A sheet-metal hood on a driverless cart needs its sloping corner piece between wall and roof, which also carries an emergency stop button.

Datum is the point where the outer faces of the side and end walls would meet, at the height of the walls' top edge. The walls' corner is rounded to 75 mm outside. The roof's top is 80 mm higher, and its edge lies 85 mm in from both faces. The piece runs 400 mm along the side wall and 280 mm along the end wall, up to ribs of 2 mm sheet.

The button is a 22 mm control with a guard collar whose foot is 76 mm across. Its centre is 185 mm from the end face, 42.5 mm in from the side face and 40 mm up, square to the slope. It gets struck by hand.

All neighbours are 2 mm steel and the joints must vanish under paint. Twenty a year.

A pressed corner would need a die, which twenty pieces a year won't pay for. So I give it a shape that can be rolled: two flat slopes joined by a hip of constant radius, 400 and 280 mm long with the hip included. That bends the sheet in one direction only.

The hip has 73 mm inside and 75 mm outside radius, the same as the wall's corner, so the line carries on upward. The material is 2 mm DC01 like its neighbours, soft enough to roll. It is cut by laser, welded at its edges and ground flush before painting.

The slope rises 80 mm over 85 mm, which makes a band 117 mm wide. The button's 22.3 mm hole sits in the middle of it, on the long flat, so the 76 mm collar has 20 mm of flat sheet above and below. The ribs and the welded edges stiffen the sheet against blows on the button.

The part in CadQuery (millimetres):

```python
"""Front right shoulder, drawn from the middle of the cart, on the floor; the brief's datum lies at (740, -660, 925), with the end wall toward +x and the side wall toward -y."""

import math
import cadquery as cq

SHEET = 2
PANEL_HOLE = 22.3  # IEC 60947-5-1 control hole
CHILD_X, CHILD_Y, CHILD_CORNER = 740, 660, 75
LEDGE = 575
KNEE = 925
ROOF = 1005
SHOULDER = 85
END_BAY = 380
SIDE_BAY = 340
CHILD_STOP_X = 555
TOP = ROOF - SHEET


def hood_form():
    """The room inside the hood at this corner: a rounded upright corner under a rounded hip."""
    x, y = CHILD_X - SHEET, CHILD_Y - SHEET
    run = SHOULDER / (ROOF - KNEE)
    knee = KNEE + SHEET / run - SHEET * math.hypot(SHOULDER, ROOF - KNEE) / SHOULDER
    low, high = (knee - LEDGE) * run, (knee - ROOF) * run

    end_slope = (
        cq.Workplane("XZ")
        .polyline([(0, LEDGE), (x + low, LEDGE), (x + high, ROOF), (0, ROOF)])
        .close()
        .extrude(2000)
    )
    side_slope = (
        cq.Workplane("YZ")
        .polyline([(0, LEDGE), (-y - low, LEDGE), (-y - high, ROOF), (0, ROOF)])
        .close()
        .extrude(2000)
    )
    walls = (
        cq.Workplane("XY", origin=(SIDE_BAY, -y, LEDGE))
        .box(x - SIDE_BAY, y - END_BAY, TOP - LEDGE, centered=False)
        .edges(">X and <Y")
        .fillet(CHILD_CORNER - SHEET)
    )
    return (
        end_slope.intersect(side_slope)
        .edges("not (#X or #Y or #Z)")
        .fillet(CHILD_CORNER - SHEET)
        .intersect(walls)
    )


def stop_seat():
    """On the front shoulder."""
    return cq.Plane(
        origin=(CHILD_STOP_X, SHOULDER / 2 - CHILD_Y, (KNEE + ROOF) / 2),
        xDir=(1, 0, 0),
        normal=(0, KNEE - ROOF, SHOULDER),
    )


def make_front_right_shoulder():
    # the two slopes and the hip between them
    faces = hood_form().faces().filter(lambda f: 0.1 < f.normalAt().z < 0.9).vals()
    sheets = [face.thicken(SHEET) for face in faces]
    hole = cq.Workplane(stop_seat()).workplane(offset=-5).circle(PANEL_HOLE / 2).extrude(6)
    return cq.Workplane(obj=sheets[0].fuse(*sheets[1:])).cut(hole)


result = make_front_right_shoulder()
```
